Four posts join the floor frame of a cleanroom test cart to its deck. There are no braces or panels between them.

- Each post stands between two horizontal rails, 40 mm wide. The lower rail's top face is 130 mm above the floor, the upper rail's underside 850 mm.
- Both rails have a slot along the middle of the face that meets the post: 8.2 mm opening, lips 4.5 mm thick, 20.4 mm wide behind them. The rails must not be drilled or welded.
- The post must lie flush with the rails' sides.
- Both joints must be tightened from one side, the outside of the cart.
- Worst load: cart and pod, 63 kg together, standing on a slope of 10 degrees.
- Volume: 1,200 a year.

The gap between the rails is 850 - 130 = 720 mm, and that is the post's length. I saw it from 40 x 40 slotted profile in 6063-T6, black anodised. This standard section is as wide as the rails, and its 6.8 mm core lets a 6 mm bolt run in from the end.

Each joint is a bought anchor connector: a bolt hooks into the rail's slot and screws into a barrel set across the post. The barrels need two bores of 18 mm, 29 mm deep, with their centres 20 mm from the ends. That leaves 11 mm of profile between bore and end for the barrel to pull on. Both bores are in the same face, so one side gives access to both joints.

Without braces, the joints resist sway. On the slope the side load is 63 x 9.81 x sin 10° = 107 N, or 27 N a post. Each end sees 27 x 0.36 = 9.7 N·m. Over the 18 mm from bolt to flat edge that is a pull of 540 N, about 27 MPa in an M6 bolt.

CAD program (FreeCAD, mm):

```python
"""Post. z = 0 is its lower end, 130 mm above the floor; the bored face, -y, looks out of the cart."""

import FreeCAD as App
import Part
from FreeCAD import Vector

PROFILE, PROFILE_R = 40, 2  # slot 8 profile
SLOT_W, SLOT_LIP, SLOT_DEEP = 8.2, 4.5, 12.2
SLOT_ROOM, SLOT_SHOULDER, SLOT_FLOOR = 20.4, 8, 12
CORE_D = 6.8
BASE_Z = 90
DECK_Z = 890
HALF = PROFILE / 2
SLOT_SIDE = [(SLOT_W / 2, HALF), (SLOT_W / 2, HALF - SLOT_LIP), (SLOT_ROOM / 2, HALF - SLOT_LIP), (SLOT_ROOM / 2, HALF - SLOT_SHOULDER), (SLOT_FLOOR / 2, HALF - SLOT_DEEP)]
POST_L = DECK_Z - BASE_Z - 2 * PROFILE
ANCHOR_AT = 20
ANCHOR_D, ANCHOR_DEEP = 18, 29

anchors = (ANCHOR_AT, POST_L - ANCHOR_AT)

bar = Part.makeBox(PROFILE, PROFILE, POST_L, Vector(-HALF, -HALF, 0))
bar = bar.makeFillet(PROFILE_R, [e for e in bar.Edges if e.Length > PROFILE + 1])

points = [Vector(x, y, 0) for x, y in SLOT_SIDE[::-1]] + [Vector(-x, y, 0) for x, y in SLOT_SIDE]
slot = Part.Face(Part.makePolygon(points + points[:1])).extrude(Vector(0, 0, POST_L))
cuts = [slot.rotated(Vector(0, 0, 0), Vector(0, 0, 1), angle) for angle in (0, 90, 180, 270)]
cuts.append(Part.makeCylinder(CORE_D / 2, POST_L))
for z in anchors:
    cuts.append(Part.makeCylinder(ANCHOR_D / 2, ANCHOR_DEEP, Vector(0, -HALF, z), Vector(0, 1, 0)))

for tool in cuts:
    bar = bar.cut(tool)

result = bar.removeSplitter()
Part.show(result)
```
